Fitters need a hard, clean face on the robot's shoulder where they can hold a level or set a dial gauge. The shoulder itself is painted aluminium, which marks easily.

There is a milled pad for it on the round housing, 124 mm long and 69 to 85 mm wide, with two M6 threads on its long centre line, 44 mm apart and 22 mm each side of the middle. The threads are open to the inside. The pad faces the floor when the robot hangs, in spatter and dust. No load beyond the gauge. The face must stay bare, as paint would spoil it. 100 a year.

Bare and clean in a welding shop means stainless. I take 430 in 5 mm sheet, laser-cut and tumbled, with no coating to wear off or build up. The more usual 304 is not magnetic, and the face looks at the floor, so a dial gauge's magnetic foot would fall off it; a magnet holds 430. It resists rust less well than 304, but well enough indoors.

At 76 x 110 mm with 3 mm corners, the plate stays 7 mm inside the pad at both ends. Where the pad is narrowest, the plate's sides overhang it by up to 3 mm, which does no harm, as the middle bears and holds both screws. The 5 mm thickness keeps the screws from dishing it.

The two 6.6 mm holes match the threads. Button heads stand 3.3 mm proud, and beyond each head about 28 mm of the plate's length stays free for the gauge's foot. The rolled surface suits a level or a dial gauge; finer measuring would need it ground.

The part in build123d (millimetres):

```python
"""Reference plate."""

import math
from collections import namedtuple
from build123d import *

OFFSET_2, HEIGHT_2 = 250, 920  # axis 2 from axis 1, and from the mounting face


def corners(*points):
    """The circles (u, v, r) that round the corners (u, v, r) of a counter-clockwise polygon; r is negative in a hollow corner."""
    circles = []
    for before, here, after in zip(points[-1:] + points[:-1], points, points[1:] + points[:1]):
        a, b = (Vector(before[:2]) - Vector(here[:2])).normalized(), (Vector(after[:2]) - Vector(here[:2])).normalized()
        radius = here[2] if len(here) > 2 else 0
        centre = Vector(here[:2]) + (a + b).normalized() * radius / math.sin(math.radians(a.get_angle(b)) / 2)
        circles.append((centre.X, centre.Y, math.copysign(radius, b.cross(a).Z)))
    return circles


def belt(circles, inset=0):
    """The face inside a belt that is laid counter-clockwise round circles (u, v, r), and hollow round those with a negative r."""
    circles = [(Vector(u, v), r - inset) for u, v, r in circles]
    spans = []
    for (a, ra), (b, rb) in zip(circles, circles[1:] + circles[:1]):
        out = (b - a).normalized().rotate(Axis.Z, -math.degrees(math.acos((ra - rb) / (b - a).length)))
        spans.append((a + out * ra, b + out * rb, out.rotate(Axis.Z, 90)))
    edges = []
    for (start, end, way), (following, _, _) in zip(spans, spans[1:] + spans[:1]):
        if (end - start).length > 1e-6:
            edges.append(Edge.make_line(start, end))
        if (following - end).length > 1e-6:
            edges.append(Edge.make_tangent_arc(end, way, following))
    return Face(Wire(edges))


def outline(*points):
    return belt(corners(*points))


def oblong(u0, u1, v0, v1, r=0):
    return corners((u0, v0, r), (u1, v0, r), (u1, v1, r), (u0, v1, r))


def facing(axis, at, centre=(0, 0)):
    """A plane at that coordinate which looks along "+X", "-Y" and so on. Its u is X, or Y on a plane across X."""
    way, k = (1 if axis[0] == "+" else -1), "XYZ".index(axis[1])
    origin = list(centre)
    origin.insert(k, at)
    return Plane(origin, x_dir=(0, 1, 0) if k == 0 else (1, 0, 0), z_dir=[way * (i == k) for i in range(3)])


def prism(face, plane, low, high):
    return Solid.extrude(plane.offset(low) * face, plane.z_dir * (high - low))


def rod(d, low, high, plane=Plane.XY, at=(0, 0)):
    return Solid.make_cylinder(d / 2, high - low, Plane(plane.from_local_coords((*at, low)), plane.x_dir, plane.z_dir))


def turned(profile, plane=Plane.XY):
    """The solid of revolution of a counter-clockwise profile of (radius, height) or (radius, height, corner radius)."""
    return plane.location * Solid.revolve(Plane.XZ * outline(*profile), 360, Axis.Z)


def pad(circles, plane, low, high):
    return prism(belt(circles), plane, low, high)


Seat = namedtuple("Seat", "name plane d top floor cored fit spots", defaults=(0, False, ((0, 0),)))  # a round recess or facing; a fit has a lead-in
Flat = namedtuple("Flat", "name plane circles top floor")  # a recess or facing inside a belt
Holes = namedtuple("Holes", "name plane spots d top floor kind fine", defaults=("drill", 0))  # drill, ream, tap or tap through; fine: a pitch that isn't the coarse one
PITCH = {3: 0.5, 4: 0.7, 5: 0.8, 6: 1, 8: 1.25, 10: 1.5, 12: 1.75, 16: 2, 20: 2.5}
CLEAR = {3: 3.4, 4: 4.5, 5: 5.5, 6: 6.6, 8: 9, 10: 11, 12: 13.5, 16: 17.5, 20: 22}
TAP_DRILL = {3: 2.5, 4: 3.3, 5: 4.2, 6: 5, 8: 6.8, 10: 8.5, 12: 10.2, 16: 14, 20: 17.5}
LEAD_IN = 0.8
RUN_OUT = 3  # pitches drilled past a blind thread


def pitch_of(holes):
    return holes.fine or PITCH[holes.d]


def tap_drill(holes):
    return holes.d - holes.fine if holes.fine else TAP_DRILL[holes.d]


def removed(features):
    """The solids that these features take away."""
    solids = []
    for f in features:
        if isinstance(f, Flat):
            solids.append(pad(f.circles, f.plane, f.floor, f.top))
            continue
        for spot in f.spots:
            r, at = f.d / 2, Plane(f.plane.from_local_coords((*spot, 0)), f.plane.x_dir, f.plane.z_dir)
            if isinstance(f, Seat) and f.fit:
                solids.append(turned([(0, f.floor), (r, f.floor), (r, f.top - LEAD_IN), (r + LEAD_IN, f.top), (0, f.top)], at))
            elif isinstance(f, Holes) and f.kind == "tap":
                core, end = tap_drill(f) / 2, f.floor - RUN_OUT * pitch_of(f)
                solids.append(turned([(0, end), (core, end), (core, f.floor), (r, f.floor), (r, f.top), (0, f.top)], at))
            else:
                solids.append(rod(f.d, f.floor, f.top, at))
    return solids


def machine(features):
    """Cuts the features from the part that is being built."""
    for group in ([f for f in features if not isinstance(f, Holes)], [f for f in features if isinstance(f, Holes)]):
        if group:
            add(removed(group), mode=Mode.SUBTRACT)


Sheet = namedtuple("Sheet", "t circles holes windows tapped bends reamed", defaults=((), (), (), (), ()))  # holes, reamed: (u, v, d); windows: belts; tapped: (u, v, thread)


def k_factor(radius, t):
    return 0.38 if radius <= t else 0.43


def allowance(angle, radius, t):
    return math.radians(abs(angle)) * (radius + k_factor(radius, t) * t)


def flat_pattern(sheet):
    holes = [*sheet.holes, *sheet.tapped, *sheet.reamed]
    return Face(belt(sheet.circles).outer_wire(), [*(Wire.make_circle(d / 2, Plane((u, v, 0))) for u, v, d in holes), *(belt(w).outer_wire() for w in sheet.windows)])


def hinge(bend, t):
    """Where a bend starts and ends in the flat, the axis it is wrapped round, and the move that it gives its flange."""
    way, length = Vector(bend.way), allowance(bend.angle, bend.radius, t)
    start = Vector(bend.at) - way * length / 2
    axis = Axis(start + Vector(0, 0, t + bend.radius if bend.angle > 0 else -bend.radius), way.cross(Vector(0, 0, math.copysign(1, bend.angle))))
    return start, start + way * length, axis, Location(axis.position) * Location((0, 0, 0), axis.direction, abs(bend.angle)) * Location(-axis.position - way * length)


def beyond(bend, point):
    return (Vector(point) - Vector(bend.at)).dot(Vector(bend.way)) > 0


def folded(face, t, bends):
    if not bends:
        return [Solid.extrude(f, (0, 0, t)) for f in face.faces()]
    bend, *later = bends
    start, end, axis, move = hinge(bend, t)
    base, flange = (Compound(ShapeList([face]).faces()).split(Plane(p, z_dir=bend.way), keep) for p, keep in ((start, Keep.BOTTOM), (end, Keep.TOP)))
    base, flange = (Compound(part) if isinstance(part, list) else part for part in (base, flange))
    roots = [e for e in flange.edges() if all(abs((p - end).dot(Vector(bend.way))) < 1e-6 for p in (e @ 0, e @ 1))]
    curved = [Solid.revolve(Face.extrude(e.translate(start - end), (0, 0, t)), abs(bend.angle), axis) for e in roots]
    return [*folded(base, t, [b for b in later if not beyond(bend, b.at)]), *curved, *(move * s for s in folded(flange, t, [b for b in later if beyond(bend, b.at)]))]


BARREL_R = 153
TOP_FACE = facing("+Z", HEIGHT_2 + BARREL_R - 6, (OFFSET_2, -15))
TOP_SCREWS = Holes("Reference plate threads", TOP_FACE, [(0, -22), (0, 22)], 6, 0, -9, "tap through")


def clearance(holes):
    return [(u, v, CLEAR[holes.d]) for u, v in holes.spots]


REFERENCE_PLATE = Sheet(5, oblong(-38, 38, -55, 55, 3), clearance(TOP_SCREWS))  # stainless steel 430, which holds a gauge's magnetic foot
sheet = REFERENCE_PLATE
features = ()

with BuildPart() as part:
    add(folded(flat_pattern(sheet), sheet.t, list(sheet.bends)))
    machine(features)

result = part.part
```
